- Passes a thumb's press through a clear window to a small switch, to step a pump's speed up or down. Two per instrument, side by side at 9 mm pitch: 40,000 a year.
- Datum: top of the switch's button, unpressed. The button is 3.5 mm across, clicks at about 1.6 N and moves 0.25 mm.
- Window: inner face 1.5 mm above the datum, outer face 2.9 mm above it, with a 6.3 mm hole on the button's axis. Behind the window there is room for a radius of 4 mm round that axis.
- The key must not fall out through the hole, and no scatter in the parts may hold the switch down.
- It must be easy to feel with a gloved thumb, and still stand clear of the window when pressed.
- Wiped with 70% ethanol.

The key is a small stepped button, the same for faster and slower, so one ABS moulding serves both places at 40,000 a year.

Its 6 mm shank has 0.15 mm a side in the window's hole, enough to slide freely. A rim of 7.4 mm stays behind the 6.3 mm hole and keeps the key in. The rim is 1.1 mm thick in a space of 1.5 mm. That leaves 0.4 mm of play, so the window does not press the key onto its switch.

At 4.2 mm tall, the key stands 1.3 mm above the window, and still 1.05 mm when pressed. Its top edge is rounded to 0.8 mm for the thumb.

A 2.4 mm hole, 2.6 mm deep, cores it from below, so that the thick middle does not sink. The hole is smaller than the 3.5 mm button, which therefore bears on the ring round it. The mould parts and is gated at the rim, behind the window, where no thumb touches it.

The part in OpenSCAD (millimetres):

```openscad
// Speed key.

$fn = 96;

KEY_D = 6;
KEY_H = 4.2;
KEY_RIM = 7.4;
KEY_RIM_T = 1.1;
KEY_TAPER = 0.05;  // radius lost from the rim to the top
KEY_FILLET = 0.8;

draft = atan(KEY_TAPER / (KEY_H - KEY_RIM_T));

// Centre of the top fillet, tangent to the drafted wall and the top
fillet_z = KEY_H - KEY_FILLET;
fillet_x = KEY_D / 2 - (fillet_z - KEY_RIM_T) * tan(draft) - KEY_FILLET / cos(draft);

// An arc as a list of points, from angle a0 to a1
function arc(x, z, r, a0, a1, steps = 24) =
    [for (i = [0:steps])
        let (a = a0 + (a1 - a0) * i / steps)
        [x + r * cos(a), z + r * sin(a)]];

// A profile of (radius, z), revolved about z.
module turned(profile) {
    rotate_extrude() polygon(profile);
}

turned(concat(
    [
        [1.2, 0],
        [KEY_RIM / 2, 0],
        [KEY_RIM / 2, KEY_RIM_T],
        [KEY_D / 2, KEY_RIM_T]
    ],
    arc(fillet_x, fillet_z, KEY_FILLET, draft, 90),
    [
        [0, KEY_H],
        [0, 2.6],
        [1.15, 2.6]
    ]
));
```
